- Connects one outer pole of a 400 A breaker to an upright copper bar in a 480 V wall panel. Two a panel, 2,000 a year.
- Datum: centre of the M8 joint to the bar; x toward the breaker's terminal, z out of the wall, in mm.
- Bar: 8 thick, top edge at z 15.5. Its face lies at x = 4 in one position and at x = -4 in the other.
- Breaker: M8 bolt driven from the front at x 48.95, on a seat at z 108.
- The next phase's strap runs parallel, 46 away along the bar.
- An earthed shelf lies at z 4, from x 60 outward; keep 25.4 of air.
- 400 A; joints rise 65 K at most. Fault peak 88 kA.
- Tape 0.5 thick covers it between the joints; the breaker's walls part the bare pads.

One shape has to meet the bar from either side. The two bar faces are 8 mm apart, so a foot 8 mm thick touches whichever is there.

I use flat copper ETP, 8 x 32 mm, bent, drilled, tapped and silver plated. It runs at 400/256 = 1.6 A/mm². The width leaves 14 mm to the next strap.

From the foot the strap runs outward, rises, and folds back into the pad. The underside of the run is 41 mm above the joint, which leaves 37 mm over the earthed shelf. With an inside radius of 8 mm the first bend starts at 33 mm, above the bar's edge, so the foot lies flat.

The pad is tapped M8 through its full thickness and needs no nut behind it.

A fault loads neighbouring straps with about 2e-7 x 0.866 x 88,000² / 0.046 = 29 N/mm. That acts across the 32 mm width, the strap's stiff direction.

CAD program (build123d, mm):

```python
"""Short heavy strap."""

from itertools import pairwise
from build123d import *

CLEARANCE = {4: 4.5, 5: 5.5, 6: 6.6, 8: 9, 10: 10.5}  # ISO 273 holes, by screw
BEND_R = 2
BAR_PITCH = 82.55
STRAP_T = 4
BOLT_Z, STRAP_TAIL = 97, 11
HEAVY_BOLT_D = 8
HEAVY_T = 2 * STRAP_T  # the distance between the two bar faces, so that one foot meets either
HEAVY_W = 32
HEAVY_R = 8
HEAVY_PAD_Z, HEAVY_RUN_Z = 205, 146
HEAVY_REACH, HEAVY_PAD_L, HEAVY_BOLT = 158, 46, 26.5  # from the upright to the foot of the middle phase's strap, the pad's tip and its bolt


def fold(plane, line, t, r=BEND_R):
    """Section of a folded sheet: line is its middle, t its thickness, r the inside radius."""
    points = [Vector(p) for p in line]
    ways = [(b - a).normalized() for a, b in pairwise(points)]
    normals = [Vector(-w.Y, w.X) for w in ways]
    mitres = [normals[0], *((m + n) / (1 + m.dot(n)) for m, n in pairwise(normals)), normals[-1]]
    turns = [a.cross(b).Z for a, b in pairwise(ways)]
    faces = {side: [p + m * (side * t / 2) for p, m in zip(points, mitres)] for side in (1, -1)}
    with BuildSketch(plane) as section:
        with BuildLine():
            Polyline(*faces[-1], *reversed(faces[1]), close=True)
        make_face()
        for side, knees in faces.items():
            for knee, turn in zip(knees[1:], turns):
                fillet(section.vertices().sort_by_distance(knee)[0], r if side * turn > 0 else r + t)
    return section.sketch


def spots(plane, places, d):
    """Circles of diameter d at places on plane."""
    with BuildSketch(plane) as circles:
        with Locations(*places):
            Circle(d / 2)
    return circles.sketch


def heavy_line(bars):
    """Middle line of a heavy strap that is bars (-1, 0 or 1) bar pitches longer than the middle phase's. Origin: its foot's hole."""
    x, pad, run = HEAVY_REACH + bars * BAR_PITCH, HEAVY_PAD_Z - HEAVY_T / 2 - BOLT_Z, HEAVY_RUN_Z - HEAVY_T / 2 - BOLT_Z
    return [(x - HEAVY_PAD_L, pad), (x, pad), (x, run), (0, run), (0, -STRAP_TAIL)]


bars = -1

line = heavy_line(bars)
with BuildPart() as strap:
    extrude(fold(Plane.XZ, line, HEAVY_T, HEAVY_R), HEAVY_W / 2, both=True)
    tapped = spots(Plane.XY.offset(HEAVY_PAD_Z - BOLT_Z), [(line[1][0] - HEAVY_BOLT, 0)], HEAVY_BOLT_D)
    extrude(tapped, -HEAVY_T, mode=Mode.SUBTRACT)
    extrude(spots(Plane.YZ, [(0, 0)], CLEARANCE[HEAVY_BOLT_D]), HEAVY_T, both=True, mode=Mode.SUBTRACT)

result = strap.part
```
